A small servo motor drives a robot's wrist by a toothed belt, and this plate holds the motor and lets the belt be tightened. On the motor's flange face there are a 50 mm spigot, 3 mm high, and four M5 screws on a 70 mm circle that reach 7 mm past the face. The belt runs across the plate, its nearer edge 11.5 mm from that face. The plate stands on four spacers of 10 mm diameter, held by M5 screws on a 97 mm circle, two of them in line with the belt. It needs at least 1.5 mm of travel each way along the belt, which pulls with up to 300 N. A cover's inner wall curves round the motor's axis at a radius of 59 mm. Quantity: 24 a year.

Space between motor and belt limits the thickness. Eight millimetres leaves 3.5 mm under the belt and gives the motor's M5 screws 7 mm of thread, 1.4 diameters, which suits aluminium. I use 6061-T6, laser cut, with the four threads drilled in a jig and tapped right through.

The outline is a plain disc of 112 mm. Its radius of 56 mm leaves 3 mm to the cover, and still 1 mm when the plate is pushed to the end of its travel.

The four outer holes are slots, 9 x 6 mm, all lying along the belt. An M5 screw can move 2 mm each way in them. The fitter slips the belt on with the plate pushed forward, draws it back and tightens the screws.

The middle hole is 50.4 mm, so the spigot drops in easily and the motor stays central enough for a belt.

The part in build123d (millimetres):

```python
"""J5 motor plate."""

import math
from collections import namedtuple
from build123d import *

J5_PLATE = (110, 8)
J5_PLATE_CIRCLE = 97
Motor = namedtuple("Motor", "side long lip pilot circle screw shaft reach key torque kg round angled", defaults=[False])
SMALL_MOTOR = Motor(60, 140, 7, 50, 70, 5, 14, 30, 5, 2.4, 2.2, False)
PITCH = {3: 0.5, 4: 0.7, 5: 0.8, 6: 1, 8: 1.25, 10: 1.5, 12: 1.75, 16: 2, 20: 2.5}
Bore = namedtuple("Bore", "at along d depth tap thread kind pitch")


def level(z):
    return Pos(0, 0, z)


def ring(circle, count, start=None):
    start = 180 / count if start is None else start
    return [polar(circle / 2, start + 360 * k / count) for k in range(count)]


def polar(radius, angle):
    return radius * math.cos(math.radians(angle)), radius * math.sin(math.radians(angle))


def holes(face, spots, d, depth, kind="drill", tap=0, thread=0, pitch=0):
    """Holes that enter a face; kind is drill, ream, or flat for a counterbore."""
    plane = Plane(face)
    return [Bore(plane.from_local_coords((u, v, 0)), -plane.z_dir, d, depth, tap, thread, kind, pitch) for u, v in spots]


def tapped(face, spots, size, thread, through=False, pitch=None):
    pitch = pitch or PITCH[size]
    return holes(face, spots, round(size - pitch + 0.01, 1), thread if through else math.ceil(thread + 3 * pitch), "through" if through else "drill", size, thread, pitch)


def drill(bores):
    """Cuts the holes out of the part that is being built; threads stand at their major diameter."""
    cutters = [Solid.make_cylinder(b.d / 2, b.depth, Plane(b.at, z_dir=b.along)) for b in bores if b.depth > b.thread]
    threads = [Solid.make_cylinder(b.tap / 2, b.thread, Plane(b.at, z_dir=b.along)) for b in bores if b.tap]
    for tools in (cutters, threads):
        if tools:
            add(tools, mode=Mode.SUBTRACT)


J5_MOTOR_PLATE_HOLES = tapped(level(J5_PLATE[1]), ring(SMALL_MOTOR.circle, 4), 5, J5_PLATE[1], True)

with BuildPart() as part:
    with BuildSketch():
        Circle(J5_PLATE[0] / 2 + 1)
        Circle(SMALL_MOTOR.pilot / 2 + 0.2, mode=Mode.SUBTRACT)
        with Locations(*ring(J5_PLATE_CIRCLE, 4, 0)):
            SlotOverall(9, 6, mode=Mode.SUBTRACT)  # the plate slides to tighten the belt
    extrude(amount=J5_PLATE[1])
    drill(J5_MOTOR_PLATE_HOLES)

result = part.part
```
